We need a seat for the emergency stop buttons on a welding gantry. Each button box is 68 x 68 mm and is held by four M4 screws on a 40 x 54 pattern about its middle. The screws reach 7.5 mm out of its back.

The seat goes on a 40 x 40 steel post. Three of them sit on a post's sawn top end, and two on the side of a railing post, 880 mm above the floor. One of the five takes the teach pendant's holder, 1.3 kg with the pendant, on the same screws. People will hit the buttons with the flat of the hand. Indoors, with weld fume. 600 a year.

A post 40 wide can't take screws 54 apart, so the button box needs a plate between. I cut it from 6 mm S235, which welds straight to the post. It is 68 x 68 with 5 mm corners, the outline of the box, so no edge stands out to catch a sleeve.

Four M4 threads go right through on the 40 x 54 pattern. Six millimetres give more than eight turns of thread, so no nuts are needed. The screws stand out 1.5 mm behind. With the 54 laid across the post, their edges are 27 - 2 - 20 = 5 mm clear of its wall, so they don't foul it. Laser cutting makes outline and core holes in one go, and tumbling takes off the burr.

CAD program (build123d, mm):

```python
"""Stop plate."""

import math
from build123d import *

def corners(a, b, at=(0, 0)):
    return [(at[0] + i * a / 2, at[1] + j * b / 2) for i in (-1, 1) for j in (-1, 1)]


REAMER_STOP = 0.5  # short of the drill's cone
STATION = 68
STATION_SCREWS = corners(40, 54)
STOP_PLATE_T = 6


def outline(*points):
    """A sketch through corners (x, y) or (x, y, radius)."""
    edges, ends = [], []
    for a, b, c in zip(points[-1:] + points[:-1], points, points[1:] + points[:1]):
        p = Vector(*b[:2])
        u, v = (Vector(*a[:2]) - p).normalized(), (Vector(*c[:2]) - p).normalized()
        if len(b) > 2 and b[2]:
            half = math.acos(u.dot(v)) / 2
            ends.append((p + u * (b[2] / math.tan(half)), p + (u + v).normalized() * (b[2] / math.sin(half) - b[2]), p + v * (b[2] / math.tan(half))))
            edges.append(Edge.make_three_point_arc(*ends[-1]))
        else:
            ends.append((p, p, p))
    return closed(edges + [Edge.make_line(a[2], b[0]) for a, b in zip(ends, ends[1:] + ends[:1])])


def closed(edges):
    sketch = Face(Wire(edges))
    return sketch if sketch.normal_at().Z > 0 else Face(Wire([edge.reversed(reconstruct=True) for edge in edges[::-1]]))


def rect(x0, x1, y0, y1, r=0.0):
    return outline((x0, y0, r), (x1, y0, r), (x1, y1, r), (x0, y1, r))


def centred(w, h, r=0.0):
    return rect(-w / 2, w / 2, -h / 2, h / 2, r)


def prism(sketch, z0, z1, plane=Plane.XY, mode=Mode.ADD, taper=0.0, edge=0.0):
    """Extrudes a sketch from z0 to z1 over a plane; with taper it narrows toward z1, where its edge may be rounded."""
    if not taper:
        extrude(plane.offset(z0) * sketch, amount=z1 - z0, dir=plane.z_dir, mode=mode)
        return
    with BuildPart() as tapered:
        extrude(sketch, amount=abs(z1 - z0), taper=taper)
        if edge:
            fillet(tapered.faces().sort_by(Axis.Z)[-1].edges(), edge)
        if z1 < z0:
            mirror(about=Plane.XY, mode=Mode.REPLACE)
    add(plane.offset(z0) * tapered.part, mode=mode)


def turned(profile, plane=Plane.XY, mode=Mode.ADD):
    """Revolves a profile (radius, z[, corner radius]) about the plane's normal."""
    side = Plane(plane.origin, x_dir=plane.x_dir, z_dir=-plane.y_dir)
    revolve(side * outline(*profile), Axis(plane.origin, plane.z_dir), mode=mode)


def sunk(profile, plane, points):
    """The same turned hole at each point of a plane."""
    with BuildPart() as tool:
        turned(profile)
    with Locations(*(plane.location * Pos(*p) for p in points)):
        add(tool.part, mode=Mode.SUBTRACT)


def holes(plane, points, d, depth, above=0.0):
    sunk([(0, above), (d / 2, above), (d / 2, -depth), (0, -depth)], plane, points)


def threaded(plane, points, m, depth, pitch=None):
    """Threads that go right through; pitch, if they are fine."""
    sunk([(0, 0), (m / 2, 0), (m / 2, -depth), (0, -depth)], plane, points)


def reamed(plane, points, d, depth):
    """H7 holes with a lead-in; the drill goes on under them."""
    drill, end = d / 2 - 0.1, depth + REAMER_STOP
    sunk([(0, 0), (d / 2 + 0.3, 0), (d / 2, -0.3), (d / 2, -depth), (drill, -depth), (drill, -end), (0, -end - drill * math.tan(math.radians(20)))], plane, points)


def top(z):
    return Plane.XY.offset(z)


def plate(sketch, t, *patterns):
    """A flat piece with its patterns of holes (points, diameter[, kind])."""
    with BuildPart() as flat:
        prism(sketch, 0, t)
        for points, d, *kind in patterns:
            {"tapped": threaded, "reamed": reamed, "plain": holes}[kind[0] if kind else "plain"](top(t), points, d, t)
    return flat.part


result = plate(centred(STATION, STATION, 5), STOP_PLATE_T, (STATION_SCREWS, 4, 'tapped'))
```
